This piece turns a motor's rotation into a 4 mm orbit, at up to 4,200 rpm. Datum: motor axis, and the motor's mounting face as z = 0; the throw points to +x; mm.

- Motor shaft 8 across, end at z 16 with a 0.6 chamfer, and a flat 3 from the axis from z 4 up; torque 0.06 N·m.
- A 4 thick plate lies on the motor, with a 22.3 centre hole; the motor's pilot fills it up to z 2. Screw heads on it, 19 or more from the axis, reach z 5.7.
- Two bearings, 19 outside, on an axis at x = 2, fill z 20.3 to 36.3. The spindle's end and its 12 clip reach 2.1 below them.
- A counterweight lies on top at z 36.5, with M3 clearance holes at (-8, ±8).
- Fixed posts begin 36 from the axis.
- For balance, the shaft's fixing should add about 180 g·mm toward +x, near z 12.
- 30 N downward, 45 off the bearings' axis.
- 3,000 a year.

Everything here is a round bore or a face, so it is turned from bar to 30 mm, and the offset seat is milled and bored. Aluminium 6061-T6 keeps the rotating mass low.

The shaft hole is blind and 13 mm deep. Its floor stands on the shaft's end, which sets the height and takes the press directly. The floor is 1.5 mm thick: 30 N over 24.5 x 1.5 mm of edge is 0.8 MPa in shear.

The bearing seat is 19.02 mm across and 16.2 mm deep, sized for bonding. Below it a 15 mm relief clears the spindle's clip. With the 2 mm offset, the wall on the throw side is 3.5 mm.

One M6 hole on the throw side takes a clamp screw onto the shaft's flat. A screw 25 mm long, with its head well outside, also supplies the 180 g·mm.

An 18 mm nose drops into the plate's hole, while the full body stays 1 mm above the plate. Two M3 holes hold the counterweight.

The model, in CadQuery:

```python
"""Eccentric. z = 0 is the nose's foot, 3 mm above the motor's mounting face.

PLATE_Z, PLATE_TOP and ECC_Z are heights above the table.
"""

import cadquery as cq

THROW = 2
PLATE_Z = 64
PLATE_T = 4
PLATE_TOP = PLATE_Z + PLATE_T
SHAFT_D = 8
SHAFT_L = 16
ECC_Z, ECC_D, ECC_H, NOSE_D, NOSE_H = PLATE_TOP - 1, 30, 33.5, 18, 2
SHAFT_SEAT = PLATE_Z + SHAFT_L - ECC_Z  # the floor of this blind hole stands on the shaft's end
SET_Z = 9
SET_D = 6
RACE_W = 6
RACE_SEAT = 19.02
SPACER_H, M3_TAPPED, M3_DRILLED = 4, 8, 10.5
STACK, END_PLAY, RELIEF_D, RELIEF = 2 * RACE_W + SPACER_H, 0.2, 15, 2.8
POCKET = STACK + END_PLAY
WEIGHT_SCREWS = [(-8, -8), (-8, 8)]


def tapped(d, pitch, thread_l, drilled):
    core = (d - pitch) / 2
    return (
        cq.Workplane("XZ")
        .polyline([
            (0, 0), (d / 2, 0), (d / 2, -thread_l), (core, -thread_l),
            (core, 0.36 * core - drilled), (0, -drilled),
        ])
        .close()
        .revolve(360, (0, 0), (0, 1))
    )


part = (
    cq.Workplane("XY", origin=(0, 0, NOSE_H))
    .circle(ECC_D / 2)
    .extrude(ECC_H - NOSE_H)
    .edges("%CIRCLE")
    .chamfer(0.5)
    .union(cq.Workplane("XY").circle(NOSE_D / 2).extrude(NOSE_H))
    .cut(cq.Workplane("XY").circle(SHAFT_D / 2).extrude(SHAFT_SEAT - 0.5))
    .cut(cq.Workplane("XY").circle((SHAFT_D - 0.2) / 2).extrude(SHAFT_SEAT))
    .faces(">Z")
    .workplane(origin=(THROW, 0, ECC_H))
    .cboreHole(RELIEF_D, RACE_SEAT, POCKET, depth=POCKET + RELIEF)
)

for x, y in WEIGHT_SCREWS:
    part = part.cut(tapped(3, 0.5, M3_TAPPED, M3_DRILLED).translate((x, y, ECC_H)))

part = part.cut(cq.Workplane("YZ", origin=(0, 0, SET_Z)).circle(SET_D / 2).extrude(ECC_D))

result = part
```
